A fibre channel chip on an add-in card inside a server needs cooling.

- Chip: 21 x 21 mm, 7 W, flat top, case limit 105 °C. Datum: the centre of its top.
- Air at up to 53 °C passes along the card at about 1.5 m/s.
- The server's cover is 10 mm above the chip's top.
- Free area from the chip's top upward: 20 mm either way along the air, 25 mm either way across it.
- The card has no holes for fixing anything over the chip, and the chip should carry little weight.
- 30,000 a year.

With 10 mm of height and a steady stream along one direction, straight low fins are enough. One constant section means it can be extruded in 6063 aluminium, sawn to length and anodised.

The sink is 34 mm long, 47 mm wide and 8.5 mm high, so the cover clears it by 1.5 mm. Thirteen fins stand on a 2 mm base, which spreads the heat from the smaller chip. They taper from 1.3 mm at the root to 0.9 mm at the tip. The gaps are at least 2.5 mm wide and 6.5 mm deep, an easy ratio for the extrusion die.

The surface comes to about 72 cm². At an assumed 25 W/m²K, 7 W needs a rise of 7 / (25 x 0.0072) = 39 K, which puts the sink at about 92 °C in the hottest air. That is to be tested.

It weighs about 17 g, light enough to be bonded to the chip without clips or holes.

The part in CadQuery (millimetres):

```python
"""Card sink. The origin is the centre of the chip's top; x points up from it, y runs along the air and z across it."""

import cadquery as cq

SINKS = {"hub": (48, 66, 20, 18), "small": (22, 28, 8, 9), "blue": (34, 47, 8.5, 13)}  # length, width, height, fins


def sink_section(kind):
    _, width, height, count = SINKS[kind]
    root, tip, base = 1.3, 0.9, 2
    pitch = (width - root) / (count - 1)
    teeth = [[(base, z - root / 2), (height, z - tip / 2), (height, z + tip / 2), (base, z + root / 2)]
             for z in ((i - (count - 1) / 2) * pitch for i in range(count))]
    return [(0, -width / 2), *sum(teeth, []), (0, width / 2)]


kind = "blue"
length = SINKS[kind][0]

sink = (
    cq.Workplane("XZ", origin=(0, length / 2, 0))
    .polyline(sink_section(kind))
    .close()
    .extrude(length)
)

result = sink
```
